Behind the coils of a 24-pole axial flux motor, a stack of four identical sheets closes the magnets' flux. The stack is bonded into a 104.2 mm recess around a 77 mm opening and may be 1.5 mm thick with its glue. The magnets cover radii 40 to 49 mm, turn at up to 2,571 rpm and put about 0.2 T, averaged over a pole, into the stack. An angle sensor on the +y axis at radius 54.1 mm reads their stray field, so no iron may come within 7 mm of its centre. Cogging of the whole motor must stay below 1 mN m. At 500 motors a year, 2,000 sheets are needed, without press tools.

Twelve pole pairs at 2,571 rpm give 514 Hz, too fast for solid steel. Each sheet is 0.35 mm electrical steel with an insulating coat, laser cut because 2,000 a year don't pay for a die.

The flux enters through the sheet's face, where thin sheets alone don't stop eddy currents. So 71 slots, 0.4 mm wide, run 11 mm in from the rim and leave a closed band of 2.5 mm at the bore. The number 71 shares no factor with 24, which keeps cogging low.

The slots start a quarter pitch off the +y axis. Turning over every second sheet puts its slots midway between the others, and the flux crosses each slot in the neighbouring sheets. Two of four then carry it: 0.2 × 5.8 × 9 / (13.5 × 0.7) = 1.1 T, and more at the sensor, where the ring is narrower.

There an arc of 30 mm radius cuts the rim back by 5.5 mm, 7.6 mm from the sensor's centre.

CAD program (FreeCAD, mm):

```python
"""Back iron lamination. Closes the flux behind the coils; the outermost one seats in the host's housing."""

import FreeCAD as App
import Part
from FreeCAD import Vector

BORE = 77
STATOR_D = 104
LAMINATION_T = 0.35
SLOTS = 71  # against eddy currents; no factor in common with the poles, so no cogging
SLOT_W = 0.4
SLOT_DEPTH = 11
RELIEF_DEPTH = 5.5  # behind the sensor, where iron would draw its field away; it also clocks the stack
RELIEF_R = 30  # so long that the pulls on its two ends cancel
RELIEF = Vector(0, STATOR_D / 2 - RELIEF_DEPTH + RELIEF_R, 0)

lamination = Part.makeCylinder(STATOR_D / 2, LAMINATION_T)
lamination = lamination.cut(Part.makeCylinder(BORE / 2, LAMINATION_T))
lamination = lamination.cut(Part.makeCylinder(RELIEF_R, LAMINATION_T, RELIEF))

# One slot along x, with a round inner end and open past the rim
r = SLOT_W / 2
x_in = STATOR_D / 2 - SLOT_DEPTH
x_out = STATOR_D / 2 + SLOT_DEPTH
end = Part.Arc(Vector(x_in + r, r, 0), Vector(x_in, 0, 0), Vector(x_in + r, -r, 0)).toShape()
sides = Part.makePolygon([
    Vector(x_in + r, -r, 0),
    Vector(x_out, -r, 0),
    Vector(x_out, r, 0),
    Vector(x_in + r, r, 0),
])
slot = Part.Face(Part.Wire([end] + sides.Edges)).extrude(Vector(0, 0, LAMINATION_T))

# The slots start a quarter of their pitch off the relief's middle
start_angle = 90 + 360 / SLOTS / 4
slots = [
    slot.rotated(Vector(0, 0, 0), Vector(0, 0, 1), start_angle + i * 360 / SLOTS)
    for i in range(SLOTS)
]
lamination = lamination.cut(slots)

result = lamination
Part.show(result)
```
